One gear design has to serve at three places in a toy's gearbox, each time loose on a fixed 2 mm steel pin. That makes 600,000 a year.

All teeth are module 0.5 with 20° flanks. The gearbox is stacked in layers 2.6 mm apart. At each place the gear is driven in one layer and drives in the layer below:

- driven by 15 teeth at 12 mm, drives 33 teeth at 12 mm;
- driven by 15 teeth at 12 mm, drives 30 teeth at 11.25 mm;
- driven by 14 teeth at 11.75 mm, drives 30 teeth at 11.25 mm.

The wheels that it drives are up to 2.2 mm wide. Round each pin, a boss 4.2 mm across ends 0.2 mm above the gear. The fastest place runs at 1,210 rpm. The second is the most heavily loaded: 58 mN m when the motor stalls. Everything is greased.

All three sets of centres are met by the same pair, 33 and 15 teeth, so one mould serves them all. The 33-tooth wheel is 2.2 mm wide. The 15-tooth pinion runs on through the next layer, for 4.8 mm in all, which leaves 0.4 mm between neighbouring wheels.

The second place sets the strength. There the pinion's teeth carry 58 / 3.75 = 15.5 N, which would bend teeth of full thickness with 15.5 / (2.2 × 0.5 × 0.29) = 49 MPa. The backlash thins them from 0.79 to 0.73 mm, which makes it 49 × (0.79 / 0.73)² = 57 MPa. Acetal yields at about 65, so it holds, with little to spare, but only if the roots of the teeth are rounded, as acetal cracks from sharp notches. So the roots of both wheel and pinion have a radius of 0.1 mm. It ends less than 0.09 mm above the root circle; at the set centres the tips of the mating teeth stop 0.125 mm above that circle, so they clear it.

Acetal also runs straight on the greased pin. The 2.1 mm bore goes through the full length, which steadies the wheel. The teeth have full height, so that they still overlap when the play in the pins is taken up. The pin gate is on the flat back, under the pinion, 2.7 mm from the axis and at most 0.7 mm wide. There its stub clears the boss above, and also the wheel that runs 0.4 mm over the back at the second place, which comes within 12 − 8.75 = 3.25 mm of the axis. The stub lies between 2.35 and 3.05 mm, which leaves 0.25 mm to the boss and 0.2 mm to the wheel; play takes up to 0.1 mm of either.

CAD program (build123d, mm):

```python
"""Step gear. Its flat back lies on z = 0 with the pinion up; in the gearbox it is fitted the other way up, with the pinion down."""

import math
from build123d import *

SHAFT = 2
PLAY = 0.1
RUNNING_BORE = SHAFT + PLAY
LEAD_IN = 0.3
PRESSURE_ANGLE = 20
FINE, FINE_BACKLASH = 0.5, 0.12
FINE_ADDENDUM, FINE_ROUNDING = 1, 0.1  # in modules; the contact ratio stays over 1.2 with all play taken up
FINE_ROOT = 0.1  # radius in mm at the roots of the teeth, as acetal cracks from sharp notches
STEP_WHEEL = 33
STEP_PINION = 15
LAYER = 2.6
FACE_WIDTH = 2.2


def toward(way, length):
    return Vector(length, 0).rotate(Axis.Z, way)


def involute(angle):
    return math.tan(angle) - angle


def spur(teeth, module, backlash, addendum=0.9, rounding=0.18):
    """The outline of a spur gear with rounded tips; a tooth lies on +x."""
    pitch, angle = module * teeth / 2, math.radians(PRESSURE_ANGLE)
    base, root, tip = pitch * math.cos(angle), pitch - 1.25 * module, pitch + addendum * module
    half = lambda r: math.degrees((math.pi * module - backlash) / (4 * pitch) + involute(angle) - involute(math.acos(min(base / r, 1))))
    foot, shoulder, edges = max(base, root), tip - rounding * module, []
    for k in range(teeth):
        flank = lambda r, way, k=k: toward(360 * k / teeth + way * half(r), r)
        edges += [Edge.make_three_point_arc(*(flank(r, way) for r in (foot, (foot + shoulder) / 2, shoulder))) for way in (-1, 1)]
        edges.append(Edge.make_three_point_arc(flank(shoulder, -1), flank(tip, 0), flank(shoulder, 1)))
        if foot - root > 0.25 * module:
            edges += [Edge.make_line(flank(root, way), flank(foot, way)) for way in (-1, 1)]
        low = root if foot - root > 0.25 * module else foot
        edges.append(Edge.make_three_point_arc(flank(low, 1), toward(360 * (k + 0.5) / teeth, root - 0.05 * module), flank(low, -1, k + 1)))
    return Face(Wire(edges))


def bore(d, low, high, taper=0):
    """A through hole with a lead-in at both ends; with a taper it opens downward."""
    lead, wide = min(LEAD_IN, (high - low) / 8), d / 2 + taper * (high - low)
    with BuildPart() as hole:
        with BuildSketch(Plane.XZ):
            Polygon((0, low), (wide + lead, low), (wide, low + lead), (d / 2, high - lead), (d / 2 + lead, high), (0, high), align=None)
        revolve(axis=Axis.Z)
    return hole.part


def fine_wheel(teeth, width):
    root = FINE * (teeth / 2 - 1.25)
    with BuildPart() as wheel:
        with BuildSketch() as outline:
            add(spur(teeth, FINE, FINE_BACKLASH, FINE_ADDENDUM, FINE_ROUNDING))
            fillet([corner for corner in outline.vertices() if math.hypot(corner.X, corner.Y) < root + 0.01], FINE_ROOT)
        extrude(amount=width)
    return wheel.part


with BuildPart() as gear:
    add(fine_wheel(STEP_WHEEL, FACE_WIDTH))
    add(fine_wheel(STEP_PINION, FACE_WIDTH + LAYER))
    add(bore(RUNNING_BORE, 0, FACE_WIDTH + LAYER), mode=Mode.SUBTRACT)

result = gear.part
```
